In a belt drive the motor must shift a little to tension the belt and then be screwed fast. This part sits inside the drive case, takes the motor's screws and is drawn along by one jack screw. Datum: the motor's axis and the case's mounting face.

- Case inside: 82 mm between the side walls. The bed for the part is 5 mm above the mounting face. Along the belt, room from −45 to +71 mm, but the corners at the end wall are rounded to 9 mm, so the full width ends at +62 mm; height up to 49 mm.
- Motor: four M6 screws on a 95 mm circle, at 45° to the belt, reaching 6 mm past the bed.
- The pulley's hub, 34 mm in diameter, passes through the part.
- Jack screw: M4, through the end wall at +71 mm, 32 mm above the mounting face. It pulls outward with 320 N.
- Travel 3 mm, without twisting.
- Yearly number: 400.

The job needs a flat base with threads for the motor and an upright face for the jack screw. One folded sheet gives both.

I take 4.76 mm steel. It gives the M6 screws nearly five turns of thread, where 3 mm sheet would give three. The base is 100 × 81.4 mm, so 0.3 mm is left at each wall, and the walls keep it straight as it slides. A 40 mm eye clears the pulley hub by 3 mm.

The tab rises to 40 mm above the mounting face and has an M4 thread at 32 mm. There 320 N bends it with about 7.9 N m over the full width, 26 MPa. Its outer face is 13 mm from the end wall and 4 mm from where the case's corners begin to round, more than the 3 mm of travel.

S235 is laser-cut and folded once, then drilled and tapped in a jig, so the threads are true to the finished bend.

The model, in build123d:

```python
"""Nut plate. Slides between the case's walls and takes the motor's four screws; the jack screw in its tab tensions the belt."""

import math
from types import SimpleNamespace as Sizes
from build123d import *

HEAVY_PLATE = 4.76
Y_MOTOR = Sizes(wide=82, long=197, flange=9, pilot=50, circle=95, bolt=6, shaft=14, shaft_long=30, step=140, shield=25, stack=140, brake=0, socket=175, aim=202)
SIDE_DRIVE = Sizes(centres=160, back=57, front=240, wide=92, deep=49.5, floor=8, wall=5, end_wall=9, lap=17,
                   teeth=32, belt=16, pulley_at=6, pulley_long=32, hub=34, hub_long=10, set_z=12, key_z=17, take_up=3)
NUT_PLATE = Sizes(bed=5, back=42, front=58, top=40, eye=40, play=0.3, jack_z=32, jack_grip=4.5)
EAST = (1, 0, 0)
UP = (0, 0, 1)
DOWN = (0, 0, -1)
BOTH = (-1, 1)
CUT = Mode.SUBTRACT


def facing(at, out, along=None):
    """A place whose Z points along out, and whose X points along `along`."""
    return Plane(origin=at, x_dir=along, z_dir=out).location


def four(x, y, z=0):
    return [(a * x, b * y, z) for a in BOTH for b in BOTH]


def half_section(outside, inside=None):
    """The face to revolve about Z, from lists of (diameter, z) with z rising."""
    inside = inside or [(0, outside[0][1]), (0, outside[-1][1])]
    return Face(Wire.make_polygon([(d / 2, 0, z) for d, z in dict.fromkeys([*outside, *reversed(inside)])]))


def sink(spots, out, *steps):
    """Stepped holes into the face that looks along out; steps are (diameter, depth)."""
    cutter = Solid.revolve(half_section([(d, -depth) for d, depth in reversed(steps)]), 360, Axis.Z)
    with Locations(*(facing(at, out) for at in spots)):
        add(cutter, mode=CUT)


def drilled(spots, out, d, depth):
    sink(spots, out, (d, 0), (d, depth))


def folded(middle, thick, radius=None):
    """The section of a bent sheet, from the corners of its middle line."""
    radius, corners = radius or thick, [Vector(p) for p in middle]
    ways = [(b - a).normalized() for a, b in zip(corners, corners[1:])]
    pairs = list(zip([ways[0], *ways], [*ways, ways[-1]]))
    shifts = [Vector(UP).cross(a + b) * (thick / 2 / (1 + a.dot(b))) for a, b in pairs]
    face = Face(Wire.make_polygon([p - s for p, s in zip(corners, shifts)] + [p + s for p, s in zip(corners, shifts)][::-1]))
    for corner, shift, (a, b) in list(zip(corners, shifts, pairs))[1:-1]:
        inward = shift if a.cross(b).Z > 0 else -shift
        for at, r in ((corner + inward, radius), (corner - inward, radius + thick)):
            face = face.fillet_2d(r, [face.vertices().sort_by_distance(at)[0]])
    return face


def motor_bolts(motor, z):
    return four(motor.circle / math.sqrt(8), motor.circle / math.sqrt(8), z)


threads = True

n, mid = NUT_PLATE, HEAVY_PLATE / 2
line = [(-n.back, n.bed + mid), (n.front - mid, n.bed + mid), (n.front - mid, n.top)]
with BuildPart() as p:
    extrude(Plane.XZ * folded(line, HEAVY_PLATE), SIDE_DRIVE.wide / 2 - SIDE_DRIVE.wall - n.play, both=True)
    drilled([(0, 0, n.bed)], DOWN, n.eye, HEAVY_PLATE)
    if threads:
        drilled(motor_bolts(Y_MOTOR, n.bed), DOWN, Y_MOTOR.bolt, HEAVY_PLATE)
        drilled([(n.front, 0, n.jack_z)], EAST, 4, HEAVY_PLATE)

result = p.part
```
